The aluminium deck of a transport robot needs a top surface on which a box or tools laid down between its two load beams won't slide when it brakes at up to 2.6 m/s². The deck is 1,010 x 690 mm with curved ends. Datum is its centre. A 160 mm window lies flush in the middle. Eight countersunk M8 screws, with heads 18 mm across, lie on a 310 mm circle at 18 and 54 degrees either side of each end's direction, and must stay reachable. The beams stand on eight steel feet, 36 x 123 mm, at x = ±150 and ±380, y = ±206. The feet need bare metal under them. The beams' side walls end 3.3 mm above the deck, and the sloping plates that close their ends 2.96 mm above it. Indoor use, 200 a year.

Braking at 2.6 m/s² needs a friction of 2.6/9.81 = 0.27, which dry rubber exceeds and bare aluminium may not. I use NBR sheet, glued down over the whole face.

The beams' end plates limit the thickness to 2.96 mm. A 2 mm sheet leaves 0.96 mm under them and 1.3 mm under the side walls, so the mat can lie on the deck before the beams go on and isn't pinched. Its edge stays 1 mm inside the deck's, where a passing load would otherwise catch and peel it.

The openings are larger than what they surround: 164 mm for the window, about 20 mm for each screw head, and 39 x 126 mm for each foot. The feet therefore clamp metal to metal, and the deck can be unscrewed without lifting the mat. At 200 a year, laser cutting makes all 17 openings in one pass without a die.

The part in build123d (millimetres):

```python
"""Deck mat."""

from math import cos, radians, sin
from build123d import *

SIDES = (1, -1)  # left, right
ENDS = (0, 180)  # nose, tail
SLIP = 0.1
SUNK_HEAD = 2.24  # ISO 10642, times the thread
TIP_X, SIDE_Y, END_R, CORNER_R = 540, 360, 660, 95
END_X = TIP_X - END_R
FAR = 2 * END_R  # longer than any cut
OUTER_PCD = 310
OUTER_BOLT_AS = [end + a for end in ENDS for a in (-54, -18, 18, 54)]  # none lies under a beam
DECK_TIP_X = 505
DECK_Y = 345
DECK_R = 100
MAT_T = 2
MAT_INSET = 1
DECK_PANE_D = 160
BEAM_W = 128
BEAM_Y = 206
BEAM_T = 2.28
FOOT_W = BEAM_W - 2 * BEAM_T - 2 * SLIP
FOOT_XS = (-380, -150, 150, 380)
FOOT_L = 36


def polar(r, angle, about=(0, 0)):
    return about[0] + r * cos(radians(angle)), about[1] + r * sin(radians(angle))


DECK_SCREWS = [polar(OUTER_PCD / 2, a) for a in OUTER_BOLT_AS]
FEET = [(x, s * BEAM_Y) for s in SIDES for x in FOOT_XS]


def plan(inset, tip=TIP_X, side=SIDE_Y, corner=CORNER_R):
    """The robot's outline from above, drawn in by inset."""
    with BuildSketch() as s:
        with Locations(Location((END_X, 0), 90)):
            Circle(tip - END_X - inset)
        with Locations(Location((-END_X, 0), 90)):
            Circle(tip - END_X - inset, mode=Mode.INTERSECT)
        Rectangle(FAR, 2 * (side - inset), mode=Mode.INTERSECT)
        fillet(s.vertices(), corner - inset)
    return s.sketch


def deck_outline(inset=0):
    return plan(inset, DECK_TIP_X, DECK_Y, DECK_R)


with BuildPart() as p:
    with BuildSketch():
        add(deck_outline(MAT_INSET))
        Circle(DECK_PANE_D / 2 + 2, mode=Mode.SUBTRACT)
        with Locations(DECK_SCREWS):
            Circle(SUNK_HEAD * 8 / 2 + 1, mode=Mode.SUBTRACT)
        with Locations(FEET):
            RectangleRounded(FOOT_L + 3, FOOT_W + 3, 1, mode=Mode.SUBTRACT)
    extrude(amount=MAT_T)

result = p.part
```
